- Long link of a robot arm, between the shoulder and elbow joints; a wiring loom 5 mm thick runs through it.
- Datum: centre of the shoulder end, z along the link. The elbow end is at z = 278.
- Each end meets a flat ring with a 4 mm spigot, ten M4 screws and a 3 mm dowel, 2.75 proud.
- Shoulder end: ring 116 mm across, spigot 86, screws on a 97 mm circle, dowel at radius 47.5, 8°.
- Elbow end: ring 96 mm across, spigot 68, screws on a 79 mm circle, dowel at radius 38.5, -8°.
- Screws at both ends: 0°, 25°, 50°, 130°, 155°, 180°, 205°, 230°, 310° and 335°, reaching up to 8.5 mm in.
- The forearm folds past: stay within 65 mm of the axis.
- Load: 217 N m of bending at the shoulder end. Keep it light.
- Yearly need: 600.

The ends need thick flanges while the middle needs very little, which suits a hollow casting. At 600 a year I choose a cored sand casting in A356, with only the two ends machined.

The outside follows the two rings, 115.5 and 95.5 mm, and narrows to 80 mm between them. The wall is 3.6 mm. Even if the full 217 N m reached the waist, the stress would be 217,000 / 15,800 = 14 MPa, so I could go thinner for strength but not for sure pouring.

Each flange is 16 mm thick, because the M4 threads are 11 mm deep and their drill goes 2.1 further. Behind it the wall tapers over another 16 mm, so the metal doesn't change thickness abruptly. The core leaves 1.5 mm in the pilot bores, which are finished 5 mm deep for the 4 mm spigots. The dowels enter radial slots, so they set the angle and leave centring to the bores.

CAD program (build123d, mm):

```python
"""Upper arm."""

import math
from dataclasses import dataclass, replace
from functools import cache
from build123d import *

UPPER_ARM = 418
WALL = 3.5  # castings
STOCK = 1.5  # left on cast faces that are machined
CAST_FILLET = 2.2
RUN_OUT = 20  # skins and cores run past their end faces
LEAD_IN = 0.5
GRIP = 0.02  # of pressed pins and the wave generator; most bearing seats take half
SPIGOT = 4  # it centres a link before the dowel enters
DOWEL = 3  # ISO 2338
SLOT_LENGTH, SLOT_WIDTH, SLOT_DEPTH, SLOT_LEAD_IN = 5, DOWEL + 0.06, 4, 0.3  # the radial slot that a dowel enters
SLOT_OUT = 0.5  # its middle lies so far outside the dowel, away from the pilot bore
LINK_SCREW = 4
HORN_ANGLES = (0, 120, 240)  # of the motor housing
HORN_RELIEF = 0.3  # they pass the deck freely
ENCODER_GAP, SENSOR, HEAD_BOARD = 0.6, (3, 3, 0.9), 1
MOTOR_HUB = 7.5
CARRIER_WEB = 2
HEAT_PLATE = 3
SPACER = 3
BRAKE_FLOAT = 1
REGISTER = 1.5  # front carrier into motor housing
SEAL_WIDTH = 4
SCREWS = {2.5: (4.5, 2, 0.45, 2.9), 3: (5.5, 2.5, 0.5, 3.4), 4: (7, 3, 0.7, 4.5), 6: (10, 5, 1, 6.6), 8: (13, 6, 1.25, 9)}
PITCH = {d: row[2] for d, row in SCREWS.items()}
CLEAR = {d: row[3] for d, row in SCREWS.items()}


@dataclass(eq=False)
class Joint:
    """One size of joint. Its z runs from the output face to the cap, and its x into the branch."""
    name: str
    d: float  # housing
    axis: float  # output face to branch axis
    branch: float  # joint axis to branch face
    blend: float
    top: float  # branch axis to the cap's crown
    seam: float  # branch axis to the middle of the cap's seam
    slant: float  # of that seam
    crown: float  # radius of the cap's top
    tilt: float  # of the cap's top
    cap_angles: tuple
    notch: float  # width of the cap's screw notches
    ring: float  # width of the chrome-plated seam ring
    pilot: float  # bore of the branch
    flange: float  # thickness of the branch flange
    link_circle: float
    link_angles: tuple  # where a straight driver passes over the cap's rim or under the deck
    count: int  # screws at each face
    screw: float
    circle: float  # output screws and cap screws
    clock: float  # first output screw on the next link
    access_angle: float  # first access hole in the housing
    access: float
    output: float  # thickness of the output flange
    size: int  # strain wave unit, hat type
    ratio: int
    gear_d: float
    hat: float
    race: float  # width of the crossed roller bearing
    roller_circle: float
    teeth_d: float
    spline_d: float
    spline_w: float
    spline_z: float  # back of the circular spline
    spline_circle: float
    web: float  # of the front carrier
    motor_flange: float
    deck: float  # the housing's wall that carries the drive
    motor: tuple  # outside, stator bore, rotor bore, stack, end winding, bare rim
    can_d: float  # motor housing
    bearing: tuple  # bore, outside, width
    front_fit: tuple  # grip and grade of the front bearing's journal, which holds the wave generator's thrust toward the cap
    seal_d: float
    nose: tuple  # of the motor shaft, and the outside of its seal
    spring: float  # wave washer as fitted
    back: float  # rear wall of the motor housing
    seat: float  # shaft ends
    flats: float
    circlip: tuple  # DIN 471: groove, thickness
    bore: float  # clear for the wires
    tube_d: float
    tube_grip: float  # of the tube in the output flange
    tube_bearing: tuple  # bore, outside, width
    brake: tuple  # outside, height
    encoder: tuple  # motor ring, output ring
    release: float  # angle of the brake's first release screw
    brake_lead: float  # angle at which its wires leave
    stack_circle: float
    horn_bore: float
    horn: float  # half its width
    ledge_angle: float  # from its screw to its ledge's
    plate_d: float
    bridge: float  # joint axis to the MOSFETs
    ear: float  # width of the heat plate's arms
    loom: float  # bore of the grommet that grips the loom
    post: float  # length of the cap posts
    board_d: float
    wire_gap: tuple  # the flat on the board that the loom passes: angle, distance
    lead_gap: float  # distance of the flats that the brake and encoder leads pass
    lengths: tuple  # of output, spline, motor and drive screws

    def __post_init__(self):
        self.r, self.branch_r, self.bore_r = self.d / 2, self.d / 2 - 0.5, self.gear_d / 2 + 0.5
        self.step = 360 / self.count
        self.race_z = self.output + self.hat + self.race
        self.web_z = self.spline_z + self.web
        self.deck_z = self.web_z - REGISTER + self.motor_flange
        self.bearing_z = self.spline_z + SEAL_WIDTH + 1.5
        self.rotor_z = self.bearing_z + self.bearing[2] + 1
        self.stack_z = self.rotor_z + 2
        self.stack_end = self.stack_z + self.motor[3]
        self.back_z = self.stack_end + self.motor[4] + 1
        self.brake_z = self.back_z + self.back
        self.brake_end = self.brake_z + self.brake[1]
        self.cam_z, self.cam_end = self.spline_z - self.spline_w - 1, self.spline_z - 0.5
        self.boss_z = self.output + 2 * SEAL_WIDTH
        self.shaft_z, self.nose_z = self.boss_z - SEAL_WIDTH + 0.5, self.cam_z - self.circlip[1] - 3.5
        self.track_z = self.brake_end + 4.6
        self.journal_end, self.ring_z, self.shaft_end = self.brake_z - BRAKE_FLOAT, self.track_z - MOTOR_HUB, self.track_z - 2
        self.head_z = self.track_z + ENCODER_GAP + SENSOR[2]
        self.carrier_z = self.head_z + HEAD_BOARD
        self.plate_z = self.carrier_z + CARRIER_WEB + 0.5
        self.post_z = self.plate_z + HEAT_PLATE
        self.tube_end = self.post_z + 0.4
        self.board_z = self.post_z + SPACER
        self.horn_r, self.ledge_angles = self.can_d / 2 - HORN_RELIEF, [a + self.ledge_angle for a in HORN_ANGLES]
        self.release_angles = [a + self.release for a in HORN_ANGLES]
        self.access_angles = self.angles(self.access_angle)
        between = self.angles(self.access_angle + self.step / 2)
        self.motor_angles = between[1::self.count // 2]
        self.drive_angles = [a for a in between if a not in self.motor_angles]
        self.flange_angles = self.angles(self.clock + self.step / 2)[1::self.count // 4]
        self.dowel_at = polar(self.link_circle / 2 - 1, self.step / 4 + 0.5)

    def angles(self, first=0):
        return [first + k * self.step for k in range(self.count)]


def polar(r, angle, z=0):
    return Vector(r * math.cos(math.radians(angle)), r * math.sin(math.radians(angle)), z)


def circle(d, angles, z=0):
    return [polar(d / 2, a, z) for a in angles]


SHOULDER = Joint(
    "Shoulder", d=117, axis=64, branch=69, blend=6, top=72.5, seam=41, slant=20, crown=700, tilt=3, cap_angles=(45, 135, 225, 315), notch=9, ring=4.5,
    pilot=86, flange=8, link_circle=97, link_angles=(0, 25, 50, 130, 155, 180, 205, 230, 310, 335),
    count=12, screw=4, circle=102, clock=15, access_angle=0, access=7.5, output=5,
    size=25, ratio=120, gear_d=110, hat=3.3, race=18.7, roller_circle=88, teeth_d=63.5, spline_d=85, spline_w=10, spline_z=39, spline_circle=77,
    web=5, motor_flange=5.5, deck=8, motor=(85, 63, 51, 13, 5.5, 2.2), can_d=92, bearing=(40, 52, 7), front_fit=(0.015, "js5"), seal_d=47, nose=(35, 42), spring=1.5, back=10,
    seat=38, flats=36.4, circlip=(36, 1.75), bore=27, tube_d=30, tube_grip=0.06, tube_bearing=(30, 37, 4), brake=(72, 17), encoder=(58, 44),
    release=30, brake_lead=103, stack_circle=80, horn_bore=73, horn=6.5, ledge_angle=15, plate_d=72, bridge=34.5, ear=16,
    loom=3.8, post=12, board_d=100, wire_gap=(-22, 43), lead_gap=46, lengths=(35, 20, 12, 20))
ELBOW = Joint(
    "Elbow", d=97, axis=56, branch=62, blend=6, top=66, seam=33.5, slant=22, crown=600, tilt=3, cap_angles=(45, 135, 225, 315), notch=9, ring=4.5,
    pilot=68, flange=7, link_circle=79, link_angles=SHOULDER.link_angles,
    count=12, screw=3, circle=84, clock=1, access_angle=0, access=6, output=4,
    size=20, ratio=100, gear_d=90, hat=3, race=17, roller_circle=72, teeth_d=50.8, spline_d=70, spline_w=8.5, spline_z=33.5, spline_circle=62,
    web=5, motor_flange=5, deck=6, motor=(70, 51, 40, 10, 5, 2), can_d=76, bearing=(30, 42, 7), front_fit=(GRIP / 2, "js6"), seal_d=37, nose=(25, 32), spring=1.5, back=10,
    seat=28, flats=26, circlip=(26.6, 1.5), bore=18, tube_d=20, tube_grip=0.05, tube_bearing=(20, 27, 4), brake=(60, 14), encoder=(46, 34),
    release=30, brake_lead=101, stack_circle=67, horn_bore=61, horn=5.5, ledge_angle=15, plate_d=58, bridge=26.5, ear=13,
    loom=2.6, post=10, board_d=83, wire_gap=(-24, 36), lead_gap=38, lengths=(30, 20, 10, 16))
WRIST = Joint(
    "Wrist", d=77, axis=48, branch=50, blend=5.5, top=56, seam=22, slant=28, crown=300, tilt=5, cap_angles=(0, 125, 235), notch=6.5, ring=3.5,
    pilot=50, flange=7, link_circle=59, link_angles=(0, 50, 130, 180, 230, 310),
    count=8, screw=3, circle=64, clock=23.5, access_angle=22.5, access=6.8, output=4,
    size=14, ratio=100, gear_d=70, hat=2.4, race=14.1, roller_circle=53, teeth_d=35.6, spline_d=50, spline_w=6, spline_z=27.5, spline_circle=44,
    web=4, motor_flange=4.5, deck=6, motor=(50, 35, 26, 8, 4, 1.6), can_d=55, bearing=(20, 27, 4), front_fit=(GRIP / 2, "js6"), seal_d=26, nose=(18, 24), spring=1.2, back=6.5,
    seat=19, flats=18.1, circlip=(18, 1.2), bore=13, tube_d=15, tube_grip=0.04, tube_bearing=(15, 21, 4), brake=(41, 12), encoder=(38, 28),
    release=100, brake_lead=280, stack_circle=49, horn_bore=43, horn=4, ledge_angle=20, plate_d=43, bridge=20, ear=6.5,
    loom=2, post=10, board_d=65, wire_gap=(-36, 28), lead_gap=28, lengths=(25, 16, 10, 16))
ROOT = replace(WRIST, name="Forearm", pilot=30, flange=10, link_circle=39, link_angles=tuple(WRIST.angles()))
ROOT.dowel_at = polar(ROOT.link_circle / 2, ROOT.step / 2)
UPPER_ARM_LENGTH = UPPER_ARM - SHOULDER.branch - SHOULDER.ring - ELBOW.branch - ELBOW.ring
UPPER_ARM_ROWS = ((0, 115.5), (28, 111), (65, 99), (102, 86), (140, 80), (176, 82), (213, 88), (250, 93), (UPPER_ARM_LENGTH, 95.5))
LINK_FLANGE, LINK_TAPER, LINK_THREAD = 16, 16, 11
UP = (Align.CENTER, Align.CENTER, Align.MIN)
X = Vector(1, 0, 0)
Z = Vector(0, 0, 1)


def chamfered(section):
    """The corners (r, z) of a section; a third number chamfers that corner."""
    corners = []
    for k, (r, z, *size) in enumerate(section):
        for other in (section[k - 1], section[(k + 1) % len(section)]) if size else ():
            share = size[0] / math.dist((r, z), other[:2])
            corners.append((r + (other[0] - r) * share, z + (other[1] - z) * share))
        if not size:
            corners.append((r, z))
    return corners


def turned(section):
    with BuildPart() as body:
        with BuildSketch(Plane.XZ):
            Polygon(*chamfered(section), align=None)
        revolve(axis=Axis.Z)
    return body.part


def blind_thread(d, depth):
    """A tapped hole below z = 0, drilled three pitches deeper."""
    core, bottom = (d - PITCH[d]) / 2, -depth - 3 * PITCH[d]
    return turned([(0, 0), (0, bottom), (core, bottom), (core, -depth), (d / 2, -depth), (d / 2, 0)])


def mouth(d, depth):
    """A bore below z = 0 with its lead-in."""
    return turned([(0, 0), (0, -depth), (d / 2, -depth), (d / 2, -LEAD_IN), (d / 2 + LEAD_IN, 0)])


def slot_middle(dowel_at):
    return dowel_at + dowel_at.normalized() * SLOT_OUT


def dowel_slot(j, side=1):
    """It clocks the link and leaves the centring to the pilot. It lies below z = 0, or above it if side is -1."""
    face = Plane(slot_middle(j.dowel_at), x_dir=j.dowel_at, z_dir=Z * side)
    with BuildPart() as slot:
        with BuildSketch(face):
            SlotOverall(SLOT_LENGTH, SLOT_WIDTH)
        extrude(amount=-SLOT_DEPTH)
        with BuildSketch(face):
            SlotOverall(SLOT_LENGTH + 2 * SLOT_LEAD_IN, SLOT_WIDTH + 2 * SLOT_LEAD_IN)
        extrude(amount=-2 * SLOT_LEAD_IN, taper=45)
    return slot.part


def screw_seat_r(j):
    """The spot face behind a branch flange."""
    return j.link_circle / 2 + 4


SEAT_WIDTH = 4


def link_ends(length):
    """The two end faces of a long link, with z pointing into it."""
    return Plane.XY, Plane((0, 0, length), x_dir=X, z_dir=-Z)


@cache
def link_skin(rows):
    with BuildPart() as skin:
        with BuildSketch(Plane.XZ):
            with BuildLine():
                waist = Spline([(d / 2, z) for z, d in rows])
                Polyline(waist @ 1, (0, rows[-1][0]), (0, 0), waist @ 0)
            make_face()
        revolve(axis=Axis.Z)
    return skin.part


@cache
def link_room(rows, low, high):
    """The hollow as cast: an even wall that thickens into a flange at each end"""
    length, waist = rows[-1][0], Edge.make_spline([Vector(d / 2, z) for z, d in rows])
    end = 1 - (LINK_FLANGE + LINK_TAPER) / length
    start = (low.flange + STOCK + 0.2) / length if low is ROOT else 1 - end
    r0, r1 = low.pilot / 2 - STOCK, high.pilot / 2 - STOCK
    with BuildPart() as room:
        with BuildSketch(Plane.XZ):
            with BuildLine():
                wall = Spline([waist @ (start + (end - start) * k / 10) - X * (WALL + 0.1) for k in range(11)])
                Polyline(wall @ 1, (r1, length - LINK_FLANGE), (r1, length + 2 * RUN_OUT), (0, length + 2 * RUN_OUT),
                         (0, -2 * RUN_OUT), (r0, -2 * RUN_OUT), (r0, min(LINK_FLANGE, (wall @ 0).Y)), wall @ 0)
            make_face()
            if low is ROOT:
                fillet(vertices().sort_by_distance(wall @ 0)[0], CAST_FILLET)
        revolve(axis=Axis.Z)
    return room.part


rows = UPPER_ARM_ROWS
low = SHOULDER
high = ELBOW

with BuildPart() as link:
    add(link_skin(rows))
    add(link_room(rows, low, high), mode=Mode.SUBTRACT)
    for j, face in zip((low, high), link_ends(rows[-1][0])):
        with Locations(face):
            add(dowel_slot(j, -1), mode=Mode.SUBTRACT)
            if j is ROOT:
                add(mouth(j.pilot, j.flange), rotation=(180, 0, 0), mode=Mode.SUBTRACT)
                with Locations((0, 0, j.flange)):
                    Cylinder(screw_seat_r(j), SEAT_WIDTH, align=UP, mode=Mode.SUBTRACT)
                with Locations(circle(j.link_circle, j.link_angles)):
                    Cylinder(CLEAR[LINK_SCREW] / 2, j.flange, align=UP, mode=Mode.SUBTRACT)
                continue
            add(mouth(j.pilot, SPIGOT + 1), rotation=(180, 0, 0), mode=Mode.SUBTRACT)
            with Locations(circle(j.link_circle, j.link_angles)):
                add(blind_thread(LINK_SCREW, LINK_THREAD), rotation=(180, 0, 0), mode=Mode.SUBTRACT)

result = link.part
```
